The input shaft of a belt slide carries the toothed pulley and couples directly to a gearhead shaft, 19 h6 by 35 mm with a 6 mm key, passing 24 N m in both directions without play under a belt pull of 3,100 N. Along its axis from the belt's centre plane, the pulley hub reaches from -18.5 to +18.5 mm, with bores of 20 mm on the near half and 21 mm on the far half and a keyway for a 6 x 6 x 28 mm key; a 17 x 40 x 12 mm bearing follows at -18.5, a 30 x 47 x 9 mm bearing begins at +21, a clamp collar with a 25 mm bore, 15 mm wide, ends at +53, and the gearhead's shaft reaches in to +23. The yearly need is 600.

Two bearings, a pressed pulley and a clamped shaft all have to run true to each other, so the shaft is turned from C45 and its seats and bore are ground in one holding. Short reliefs give the wheel room at the shoulders.

The pulley's seat has two steps, 20.04 and 21.04 mm, so the hub is well over its key before the press fit grips. It stops against a 34 mm shoulder. At the belt's centre the bending moment is about 39 N m, which gives some 60 MPa in the keyed 20 mm section.

The far end is bored 19 mm, 31 mm deep. Its last 20 mm is slit across and open along the keyway, so the collar can close it on the gearhead's shaft. The bore is blind, so its keyway is slotted, and an undercut at the bore's floor lets the slotting tool run out. It leaves a wall of 1.6 mm at the thinnest, where 24 N m causes about 13 MPa.

The part in FreeCAD (millimetres):

```python
"""Drive shaft."""

import FreeCAD as App
import Part
from FreeCAD import Vector

ROOM_Y = 18.5  # half the length of the pulley's hub
BOX_FAR_Y = 21
SHAFT_NEAR, JOURNAL_END, SLEEVE_FROM, SHAFT_END = -30, 31, 38, 53
JOURNAL_D, HUB_JOURNAL_D = 17.01, 30.01  # m5 under the bearings
LAND_D = (20.04, 21.04)  # s6 in the pulley against backlash
SHOULDER_D, NECK_D, SLEEVE_D = 34, 28, 24.98
SHAFT_CHAMFER, RELIEF_W, RELIEF_DEPTH = 0.5, 2, 0.3
INPUT_BORE, INPUT_DEPTH, INPUT_KEYWAY_TO = 19, 31, 12.3  # H7
CHIP_ROOM_D, CHIP_ROOM_W, SLIT_W, SLIT_L = 26.2, 3, 1, 20
KEY_W = 6
KEY_L = 28
KEY_FLOOR = 6.5
KEY_GRIP, KEY_END_PLAY, KEYWAY_W = 0.03, 0.2, 6.02  # the key is tight in the shaft and slides into a hub


def turned(profile):
    """Revolves corners (radius, z) about Z."""
    points = [Vector(r, 0, z) for r, z in profile]
    face = Part.Face(Part.makePolygon(points + points[:1]))
    return face.revolve(Vector(0, 0, 0), Vector(0, 0, 1), 360)


def slot(length, width, z, depth):
    """A round-ended slot along Z, from the key's floor outwards."""
    x, r = KEY_FLOOR, width / 2
    low, high = z - length / 2 + r, z + length / 2 - r
    a, b, c, d = Vector(x, r, low), Vector(x, r, high), Vector(x, -r, high), Vector(x, -r, low)
    edges = [
        Part.LineSegment(a, b).toShape(),
        Part.Arc(b, Vector(x, 0, high + r), c).toShape(),
        Part.LineSegment(c, d).toShape(),
        Part.Arc(d, Vector(x, 0, low - r), a).toShape(),
    ]
    return Part.Face(Part.Wire(edges)).extrude(Vector(depth, 0, 0))


RELIEFS = [(JOURNAL_D, -ROOM_Y - RELIEF_W), (LAND_D[1], ROOM_Y - RELIEF_W), (HUB_JOURNAL_D, BOX_FAR_Y)]

journal, near, far, hub, neck, sleeve = (d / 2 for d in (JOURNAL_D, *LAND_D, HUB_JOURNAL_D, NECK_D, SLEEVE_D))
c = SHAFT_CHAMFER
shaft = turned([
    (0, SHAFT_NEAR), (journal - c, SHAFT_NEAR), (journal, SHAFT_NEAR + c), (journal, -ROOM_Y),
    (near - c, -ROOM_Y), (near, c - ROOM_Y), (near, 0), (far, c),
    (far, ROOM_Y), (SHOULDER_D / 2, ROOM_Y), (SHOULDER_D / 2, BOX_FAR_Y), (hub, BOX_FAR_Y),
    (hub, JOURNAL_END - c), (hub - c, JOURNAL_END), (neck, JOURNAL_END),
    (neck, SLEEVE_FROM), (sleeve, SLEEVE_FROM), (sleeve, SHAFT_END - c), (sleeve - c, SHAFT_END), (0, SHAFT_END),
])
for d, z in RELIEFS:
    root = d / 2 - RELIEF_DEPTH
    shaft = shaft.cut(turned([(root, z), (d, z), (d, z + RELIEF_W), (root, z + RELIEF_W)]))

bottom = SHAFT_END - INPUT_DEPTH
cuts = [
    Part.makeCylinder(INPUT_BORE / 2, INPUT_DEPTH, Vector(0, 0, bottom)),
    Part.makeCone(INPUT_BORE / 2, INPUT_BORE / 2 + c, c, Vector(0, 0, SHAFT_END - c)),
    Part.makeCylinder(CHIP_ROOM_D / 2, CHIP_ROOM_W, Vector(0, 0, bottom)),
    slot(KEY_L + KEY_END_PLAY, KEY_W - KEY_GRIP, 0, neck),
    slot(2 * SLIT_L, KEYWAY_W, SHAFT_END, neck),
    Part.makeBox(INPUT_KEYWAY_TO, KEYWAY_W, INPUT_DEPTH, Vector(0, -KEYWAY_W / 2, bottom)),
    Part.makeBox(SLIT_W, SHOULDER_D, SLIT_L, Vector(-SLIT_W / 2, -SHOULDER_D / 2, SHAFT_END - SLIT_L)),
]
for tool in cuts:
    shaft = shaft.cut(tool)

result = shaft.removeSplitter()
Part.show(result)
```
